A rail wheel is shrunk onto its axle between a fixed collar and this part, which keeps the wheel from creeping toward the bearing. Measured from the wheel's side face, the bearing's inner ring begins at 10 mm, where it seats on the axle's own shoulder. Over that length the axle is 65.08 mm in diameter. The ring's face is 78 mm across, with a seal just outside it that must not be touched. A skewed trolley pushes the wheel sideways with about 6 kN. It all turns together at 18 rpm, and 48 are needed a year.

What is missing is a plain ring in a 10 mm gap. I turn it from C45 bar and part it off.

Its length is 9.8 mm. The 0.2 mm left over lets the bearing ring seat on the axle's shoulder rather than on the spacer, and the wheel can creep no further than that.

The bore is 65.2 mm, 0.12 mm over the axle, so the ring slides on by hand after the hot wheel has cooled. The outside is 76 mm, 1 mm inside the edge of the bearing's ring all round, which keeps it off the seal. The 0.5 mm chamfers help it over the axle. With the wheel's own chamfer and keyway, about 830 mm² is left to bear on the wheel. At 6 kN that is 7 N/mm², so the steel needs no hardening.

The model, in CadQuery:

```python
"""Wheel spacer."""

import cadquery as cq

WHEEL_W = 110
WHEEL_BORE = 65
BEARING_AT = 65

WHEEL_SPACER_L = BEARING_AT - WHEEL_W / 2 - 0.2

result = (
    cq.Workplane("XY")
    .circle(76 / 2)
    .circle((WHEEL_BORE + 0.2) / 2)
    .extrude(WHEEL_SPACER_L)
    .faces("|Z")
    .edges()
    .chamfer(0.5)
)
```
